A steered drive wheel hangs from this piece, which turns with the inner ring of a bearing above it: bore 210 mm, sixteen M12 screws on radius 120, the first at 11.25°. Origin: steering axis, at the ring's underside. The tyre, 300 x 100 mm with its axle along y, is centred 155 mm below, so its crown rises to 5 mm below. A 25 mm plate, 208 mm wide, carries wheel and motor from y 60 to 85 and must be fixed beneath. Four cables of 8 to 10 mm pass down side by side at y 76. Above, a guard and a cable holder use M5 threads at (±52, 72) and (±20, -82). A fixed stop of inner radius 143 must catch a 12 mm pin in the rim, 13 mm down at +y. Loads: 10.4 kN up, 4 kN sideways at the floor, 640 N m of steering. 50 yearly.

Round outside, with a register for the bearing, this is a turned part: S355, so that the plate can be welded on, 280 mm across and 30 mm thick. A pilot of 209.8 mm, 4 mm high, centres the ring. Seat, pilot and threads are finished after welding, which would pull them.

The tyre must rise into it. At the underside it is 2 x √(150² - 125²) = 166 mm long, so I mill a window of 180 x 122 mm, which ends 4 mm before the hanging plate. A bay 46 mm wide leads on from it to y 98 and lets the cables down.

The M12 threads are 19 mm deep and stay blind within the 30 mm. The stop pin gets a 12 mm hole in the rim, 26.5 mm deep, so most of a 40 mm dowel is held. Six 9 mm through holes clamp the piece for milling.

The model, in CadQuery:

```python
"""Turntable. Origin: steering axis, at the turntable's underside, 30 mm below the ring's. RING_Z, TABLE_Z and DOWEL_Z are heights over the floor."""

import cadquery as cq

CLEARANCE = {3: 3.4, 4: 4.5, 5: 5.5, 6: 6.6, 8: 9, 10: 11, 12: 13.5, 16: 17.5}  # screw holes
PITCH = {3: 0.5, 4: 0.7, 5: 0.8, 6: 1, 8: 1.25, 10: 1.5, 12: 1.75, 16: 2}
RING_BORE = 210
RING_Z = 305
RING_HOLES = 16
RING_INNER_R = 120
RING_START = 11.25
PILOT_H = 4
PILOT_PLAY = 0.2
TABLE_D, TABLE_T, WINDOW, WINDOW_R, WINDOW_Y, WIRE_WAY = 280, 30, (180, 122), 20, -5, (46, 98)
TABLE_Z = RING_Z - TABLE_T
DOWEL_D = 12
DOWEL_DEEP = 26
DOWEL_Z = 292
GUARD_THREAD = 10
GUARD_SCREWS = [(-52, 72), (52, 72)]
HOLDER_SCREWS = [(-20, -82), (20, -82)]


def revolved(points, plane="XZ", origin=(0, 0, 0)):
    """The solid of revolution about the plane's y axis, through (radius, height) points."""
    return cq.Workplane(plane, origin=origin).polyline(points).close().revolve(360, (0, 0, 0), (0, 1, 0))


def blind(places, d, depth):
    """Tapped holes with that much thread; the core drill goes three pitches deeper and ends in its point."""
    core, end = (d - PITCH[d]) / 2, -depth - 3 * PITCH[d]
    hole = revolved([(0, 0), (d / 2, 0), (d / 2, -depth), (core, -depth), (core, end), (0, end - 0.6 * core)]).val()
    return places.eachpoint(lambda place: hole.moved(place), True)


PILOT_R = (RING_BORE - PILOT_PLAY) / 2
TABLE_THREAD = 19
PILOT_CLAMPS = [(-45, -80), (45, -80)]
TABLE_CLAMPS = [(x, y) for x in (-46, 46) for y in (-112, 112)]  # holes for the milling fixture, clear of the seam of the fork plate, which hangs beneath


def table_section():
    rim, top = TABLE_D / 2, TABLE_T + PILOT_H
    return [(0, 0), (rim - 1, 0), (rim, 1), (rim, TABLE_T - 1), (rim - 1, TABLE_T), (PILOT_R, TABLE_T), (PILOT_R, top - 1), (PILOT_R - 1, top), (0, top)]


def table_window():
    """The tyre's crown lies in it, and the motor cables come down through its bay."""
    height = TABLE_T + PILOT_H
    wire_way = cq.Workplane("XY").center(0, WIRE_WAY[1] / 2).rect(*WIRE_WAY).extrude(height)
    return (
        cq.Workplane("XY")
        .center(0, WINDOW_Y)
        .rect(*WINDOW)
        .extrude(height)
        .edges("|Z")
        .fillet(WINDOW_R)
        .union(wire_way)
        .edges("|Z")
        .edges(cq.selectors.BoxSelector((-WIRE_WAY[0], 0, -1), (WIRE_WAY[0], WIRE_WAY[1] + 1, height + 1)))
        .fillet(12)
    )


def make_turntable():
    top = TABLE_T + PILOT_H
    ring_places = cq.Workplane("XY", origin=(0, 0, TABLE_T)).polarArray(RING_INNER_R, RING_START, 360, RING_HOLES)
    screw_places = cq.Workplane("XY", origin=(0, 0, top)).pushPoints(GUARD_SCREWS + HOLDER_SCREWS)
    clamps = cq.Workplane("XY").pushPoints(TABLE_CLAMPS + PILOT_CLAMPS).circle(CLEARANCE[8] / 2).extrude(top)
    dowel = revolved(
        [(0, 0), (DOWEL_D / 2, 0), (DOWEL_D / 2, -0.5 - DOWEL_DEEP), (0, -0.5 - DOWEL_DEEP - 0.3 * DOWEL_D)],
        "XY",
        (0, TABLE_D / 2, DOWEL_Z - TABLE_Z),
    )
    return (
        revolved(table_section())
        .cut(table_window())
        .cut(blind(ring_places, 12, TABLE_THREAD))
        .cut(blind(screw_places, 5, GUARD_THREAD))
        .cut(clamps)
        .cut(dowel)
    )


result = make_turntable()
```
